On top of a robot's forearm, this piece carries a sprung hose take-up unit and one hose holder. Zero is the elbow axis, with distances forward along the arm's middle line. It rests on two round pads with M10 threads, at −120 and 40 mm. The unit stands on feet 40 mm long and 144 mm wide at −60 and 130 mm, each held by M6 screws 63 mm to either side. The unit's hose clamp slides out to 585 mm. The holder hangs underneath at 345 mm, on M6 screws 40 mm to either side. Two oil plugs below, at 0 and 47 mm and 66 mm to one side, must be reached with an 8 mm hexagon key. The hoses pull with up to 200 N. 1,000 a year, in coolant splash.

Everything bolts to one flat level, so a flat laser-cut plate of S235 does it, with no bends.

- It is 160 mm wide under the unit's 144 mm feet and tapers to 104 mm at the front, where only the holder remains. It runs from −150 to 410 mm.
- Thickness is 6 mm. 200 N at the holder, 305 mm ahead of the front pad, bends the plate there with 61 N m. 200 N at the unit's clamp, fully out, presses the front foot down with 680 N, 90 mm ahead of the pad, and adds another 61 N m. Across the plate at that pad, less its 11 mm hole, the two give 137 MPa, against a yield of 235 MPa.
- The M6 holes are tapped in the plate, so unit and holder go on without loose nuts underneath.
- Two 12 mm holes let the key through to the oil plugs with the plate in place.
- Corners are rounded to 10 mm.
- Bare S235 would rust in the coolant splash, so the plate is painted black.

CAD program (CadQuery, mm):

```python
"""Dress plate."""

import cadquery as cq

CLEAR = {3: 3.4, 4: 4.5, 5: 5.5, 6: 6.6, 8: 9, 10: 11, 12: 13.5, 16: 17.5, 20: 22, 24: 26}
DRESS_PADS = (-120, 40)
DRESS_W = 160
DRESS_T = 6
DRESS_END = 410
RETRACTOR_FEET = (-60, 130)
DRESS_HOLDERS = (345, 385)
A3_OIL_PORTS = [(0, 165, 66), (47, 160, 66)]

HOLDER_SCREWS = [(0, -40), (0, 40)]
RETRACTOR_SCREWS = [(x, s * 63) for x in RETRACTOR_FEET for s in (-1, 1)]

plate = (
    cq.Workplane("XY")
    .polyline([
        (DRESS_PADS[0] - 30, -DRESS_W / 2),
        (170, -DRESS_W / 2),
        (DRESS_END, -52),
        (DRESS_END, 52),
        (170, DRESS_W / 2),
        (DRESS_PADS[0] - 30, DRESS_W / 2),
    ])
    .close()
    .extrude(DRESS_T)
    .edges("|Z")
    .fillet(10)
)

plate = (
    plate.faces(">Z").workplane(origin=(0, 0, DRESS_T))
    .pushPoints([(x, 0) for x in DRESS_PADS])
    .hole(CLEAR[10])
    .faces(">Z").workplane(origin=(0, 0, DRESS_T))
    .pushPoints([(x, -z) for x, _, z in A3_OIL_PORTS])
    .hole(12)  # for the oil plugs' key
    .faces(">Z").workplane(origin=(0, 0, DRESS_T))
    .pushPoints(RETRACTOR_SCREWS + [(x + DRESS_HOLDERS[0], y) for x, y in HOLDER_SCREWS])
    .hole(6)
)

result = plate
```
